Eight cables climb through the hollow main axis of a robot, past an oil-filled reducer. They need a guard that turns with the upper body.
- Datum: a flat face, Ø134, under the upper body's floor. The joint here holds the reducer's oil: it is laid in liquid sealant, and its screws in thread-locking adhesive.
- Above the datum: a Ø100 H7 bore, 16 mm deep and open at the top, in line with the axis, and four M5 threads on Ø115 at 45°.
- Below: a fixed lip seal for a Ø100 shaft, between 101 and 111 mm under the datum. The reducer's bore is Ø104.
- Inside: a rubber cable insert for a Ø90 bore, at the upper end.
- Turns ±185° at up to 105°/s, with no load but the cables' twist.
- Quantity: 1,000 a year.

Ø100 for the seal outside and Ø90 for the cable insert inside leave a 5 mm wall. That is plenty for a part that carries only cable twist. At 105°/s the seal rubs at 1.83 × 0.05 = 0.09 m/s. That is slow, but plain 6061-T6 would still be too soft: it has about 95 HB, far short of the 45 HRC that a lip seal's track needs, so the track would wear and let oil out onto the cables. So the sleeve is hard-anodised 50 µm thick, and its track is then polished to Ra 0.2 to 0.8 µm. Half of the layer grows outward, so track and spigot are first turned 0.05 mm under size in diameter; the program draws them finished. Turning makes seal track and centring spigot about one axis.

The tube reaches 117 mm below the face, so it passes the whole seal with 6 mm to spare. Most of that is a lead-in, as a mere 1 mm chamfer at 45° might fold the seal's lip in assembly: the last 4.8 mm taper at 30° to the axis down to Ø94.5. The full Ø100 still ends 1.2 mm beyond the seal; with a tube of 114 mm it would end 1.8 mm inside it. A Ø130 collar, 6 mm thick, takes the four M5 screws. Above it a 22 mm spigot passes through the bore with 0.12 mm of play, which keeps the track running true.

Both ends of the bore are chamfered, 3 mm at the top and 1 mm at the bottom, so cables don't lie on a sharp edge. At the bottom, 2 mm would leave an end face only 0.25 mm wide inside the taper.

The part in build123d (millimetres):

```python
"""Cable sleeve."""

import math
from dataclasses import dataclass, field
from functools import cache
from build123d import *

PITCH = {3: 0.5, 4: 0.7, 5: 0.8, 6: 1, 8: 1.25, 10: 1.5, 12: 1.75, 16: 2, 20: 2.5, 24: 3}
CLEARANCE = {3: 3.4, 4: 4.5, 5: 5.5, 6: 6.6, 8: 9, 10: 11, 12: 13.5, 16: 17.5, 24: 26}
WAYS = {"+X": (1, 0, 0), "-X": (-1, 0, 0), "+Y": (0, 1, 0), "-Y": (0, -1, 0), "+Z": (0, 0, 1), "-Z": (0, 0, -1)}
CUT = Mode.SUBTRACT


def spot(axis, u, v, h):
    """The point at h along an axis; (u, v) are the other two coordinates, in the order x, y, z."""
    return Vector({"X": (h, u, v), "Y": (u, h, v), "Z": (u, v, h)}[axis[-1]])


def polar(radius, angle, centre=(0, 0)):
    return centre[0] + radius * math.cos(math.radians(angle)), centre[1] + radius * math.sin(math.radians(angle))


def circle_of(radius, count, first=0, centre=(0, 0)):
    return [polar(radius, first + 360 * k / count, centre) for k in range(count)]


def contour(points):
    """A closed outline as (start, middle of an arc or None, end). A third number rounds that corner; a negative one chamfers it."""
    ends = []
    for before, here, after in zip([points[-1], *points], points, [*points[1:], points[0]]):
        p, size = Vector(here[:2]), here[2] if len(here) > 2 else 0
        a, b = (Vector(before[:2]) - p).normalized(), (Vector(after[:2]) - p).normalized()
        half = math.radians(a.get_angle(b)) / 2
        run = size / math.tan(half) if size > 0 else -size
        ends.append((p + a * run, p + (a + b).normalized() * (size / math.sin(half) - size) if size > 0 else None, p + b * run))
    parts = [part for here, after in zip(ends, [*ends[1:], ends[0]]) for part in (here, (here[2], None, after[0]))]
    return [part for part in parts if (part[0] - part[2]).length > 1e-6]


def sketch(points, place):
    """The face inside an outline; place(u, v) says where its points lie."""
    edges = [Edge.make_line(place(a.X, a.Y), place(b.X, b.Y)) if m is None else Edge.make_three_point_arc(*(place(p.X, p.Y) for p in (a, m, b))) for a, m, b in contour(points)]
    return Face(Wire(edges))


def spun(profile, axis="Z", centre=(0, 0), first=0, angle=360):
    """A profile of (radius, height) revolved about an axis."""
    face = sketch(profile, lambda r, h: spot(axis, *polar(r, first, centre), h))
    return Solid.revolve(face, angle, Axis(spot(axis, *centre, 0), WAYS["-Y" if axis == "Y" else "+" + axis]))


@dataclass
class Holes:
    """Like holes that open toward `way` at `level`. d is the thread's size if tapped; sink is a counterbore (diameter, depth)."""
    way: str
    level: float
    points: list
    d: float
    depth: float
    tap: bool = False
    through: bool = False
    ream: bool = False
    sink: tuple = (0, 0)
    above: float = 0  # how far metal stands over the level beside a counterbore
    fine: float = 0  # the pitch of a fine thread
    frame: Location = field(default_factory=Location)

    @property
    def pitch(self):
        return self.fine or PITCH[self.d]

    def places(self, lift=0):
        """A place in each hole where a screw's head bears, with z pointing out of it."""
        out = Vector(WAYS[self.way])
        return [self.frame * Plane(spot(self.way, u, v, self.level) + out * (lift - self.sink[1]), z_dir=out).location for u, v in self.points]

    def solids(self):
        r, (wide, sunk) = self.d / 2, self.sink
        depth = self.depth - sunk
        mouth = [(0, sunk + self.above), (wide / 2, sunk + self.above), (wide / 2, 0), (r, 0)] if wide else [(0, self.above), (r, self.above)]
        core = (self.d - self.pitch) / 2 if self.tap else r
        deeper = depth + 2 * self.pitch if self.tap else depth + 1.5 * self.ream
        floor = [(0, -depth)] if self.through else [(core, -depth), (core, -deeper), (0, -deeper - 0.6 * core * (not self.ream))]
        one = spun(list(dict.fromkeys([*mouth, (r, -depth), *floor])))
        return [one.moved(at) for at in self.places()]

    def threads(self):
        return [{"male": False, "d": self.d, "pitch": self.pitch, "from": list(at.position), "to": list((at * Pos(0, 0, self.sink[1] - self.depth)).position)} for at in self.places()]


def machine(seats=(), holes=()):
    for seat in seats:
        add(seat.solid(), mode=CUT)
    for group in holes:
        add(group.solids(), mode=CUT)


def bolt_holes(way, level, points, size, depth, **more):
    return Holes(way, level, points, CLEARANCE[size], depth, through=True, **more)


SLEEVE_SCREWS = circle_of(57.5, 4, 45)


@dataclass
class Turned:
    """A round piece along Z. outside runs upward and bore downward, as (radius, z); a third number below zero chamfers that corner."""
    outside: list
    bore: list = field(default_factory=list)

    def solid(self):
        return spun(self.outside + (self.bore or [(0, self.outside[-1][1]), (0, self.outside[0][1])]))


def turned(blank, holes=(), seats=()):
    with BuildPart() as piece:
        add(blank.solid())
        machine(seats, holes)
    return piece.part


SLEEVE_LENGTH, SLEEVE_COLLAR, SLEEVE_SPIGOT, SLEEVE_PLAY = 117, 6, 22, 0.12  # it is screwed under the upper body's floor, whose bore centres it so that it runs true to its seal
SLEEVE_LEAD, SLEEVE_END = 4.8, 94.5  # the taper over which the seal's lip slides, 30 degrees to the axis: its length and its small diameter
# Finished sizes: track and spigot are turned 0.05 smaller in diameter, and the hard-anodised layer brings them up to these
SLEEVE = Turned([(SLEEVE_END / 2, -SLEEVE_LENGTH), (50, SLEEVE_LEAD - SLEEVE_LENGTH), (50, -SLEEVE_COLLAR), (65, -SLEEVE_COLLAR, -1), (65, 0), (50 - SLEEVE_PLAY / 2, 0), (50 - SLEEVE_PLAY / 2, SLEEVE_SPIGOT, -0.8)], [(45, SLEEVE_SPIGOT, -3), (45, -SLEEVE_LENGTH, -1)])
SLEEVE_HOLES = bolt_holes("-Z", -SLEEVE_COLLAR, SLEEVE_SCREWS, 5, SLEEVE_COLLAR)


@cache
def make_cable_sleeve():
    return turned(SLEEVE, [SLEEVE_HOLES])


result = make_cable_sleeve()
```
